This plate joins the print head of a screen printer to the guides and belt that draw it along a beam. Datum: the plate's centre on the beam's front face, x along the beam, z up.
- Four guide blocks, centres at x ±45, z ±43.5, top faces 1 in front of the beam; each has M4 threads, 5 deep, on a 26 square.
- Belt clamp behind: M5 threads at x ±15, z 5.
- A fixed cover strip, z ±59, runs 21 in front of the beam. The head is held in front of it by M8 screws that pass above and below, at x ±18, z ±74, through spacers 22 high and 110 long.
- Loads at the blade, 335 ahead and 264 below: 315 N along x, 345 N up.
- Length along x at most 180.
- 60 a year.

Everything has to pass between the blocks at 1 mm and the strip at 21. A 12 mm plate milled from 6061 leaves 8 mm of air behind the strip.

At 170 high it backs the spacers fully, since they end at z 85. Its 160 length covers the outer block screws at ±58. The head's screws go into M8 threads right through the plate, 12 mm or one and a half diameters. The 345 N lift makes 345 x 0.335 = 116 N m, which is about 390 N on each upper or lower screw. The 315 N along x makes 106 N m; tipping about the spacers' ends, that adds up to 580 N, still light for M8.

The block screws are M4 in counterbores 4.2 deep. That leaves 7.8 of plate under each head, so a 12 mm screw enters the block by 4.2 and can't bottom in its 5 mm thread. The two belt clamp screws are sunk 5.5, and no head stands out toward the strip.

The part in FreeCAD (millimetres):

```python
"""Carriage plate, drawn lying down: y here is the brief's z, and z runs forward from the plate's back face, 1 in front of the beam."""

import FreeCAD as App
import Part
from FreeCAD import Vector

Z = Vector(0, 0, 1)


def pair(size, centre=0):
    """Two values, size apart."""
    return centre - size / 2, centre + size / 2


def grid(us, vs):
    return [(u, v) for u in us for v in vs]


CLEARANCE = {3: 3.4, 4: 4.5, 5: 5.5, 6: 6.6, 8: 9, 10: 11, 12: 13.5}
COUNTERBORE = {3: 6.5, 4: 8, 5: 9.5, 6: 11, 8: 15, 10: 18}
GUIDE = {
    15: dict(w=15, h=15, screw=4, hole=4.5, sink=5.3, block=(34, 61.4), top=28, holes=grid(pair(26), pair(26)), thread=5),
    20: dict(w=20, h=17.5, screw=5, hole=6, sink=8.5, block=(44, 77.5), top=30, holes=grid(pair(36), pair(32)), thread=6),
    25: dict(w=23, h=22, screw=6, hole=7, sink=9, block=(48, 84), top=40, holes=grid(pair(35), pair(35)), thread=8),
}
STROKE_RAIL_ZS = pair(87)
STROKE_BLOCK_XS = pair(90)
STROKE_BLOCK_SCREWS = [(x + u, z + v) for x in STROKE_BLOCK_XS for z in STROKE_RAIL_ZS for u, v in GUIDE[15]["holes"]]
CARRIAGE, CARRIAGE_T = (160, 170), 12
BELT_CLAMP_SCREWS = grid(pair(30), [5])
SPACER_ZS = pair(148)
SPACER_SCREWS = pair(36)


def on_z(z, spots):
    return [Vector(u, v, z) for u, v in spots]


def boss(points, way, d, length):
    """A cylinder from each point along way."""
    return [Part.makeCylinder(d / 2, length, p, way) for p in points]


def drill(shape, points, way, d, depth):
    return shape.cut(boss(points, way, d, depth))


def tap(shape, points, way, m, depth):
    """Tapped holes at the major diameter."""
    return drill(shape, points, way, m, depth)


def clear(shape, points, way, m, depth, sink):
    """Clearance holes for screws of size m, counterbored sink deep."""
    shape = drill(shape, points, way, CLEARANCE[m], depth)
    return drill(shape, points, way, COUNTERBORE[m], sink)


width, height = CARRIAGE
part = Part.makeBox(width, height, CARRIAGE_T, Vector(-width / 2, -height / 2, 0))
corners = [e for e in part.Edges if abs(e.CenterOfMass.z - CARRIAGE_T / 2) < 0.001]
part = part.makeFillet(3, corners)
part = clear(part, on_z(CARRIAGE_T, STROKE_BLOCK_SCREWS), -Z, 4, CARRIAGE_T, sink=4.2)
part = clear(part, on_z(CARRIAGE_T, BELT_CLAMP_SCREWS), -Z, 5, CARRIAGE_T, sink=5.5)
part = tap(part, on_z(0, grid(SPACER_SCREWS, SPACER_ZS)), Z, 8, CARRIAGE_T)

result = part
Part.show(result)
```
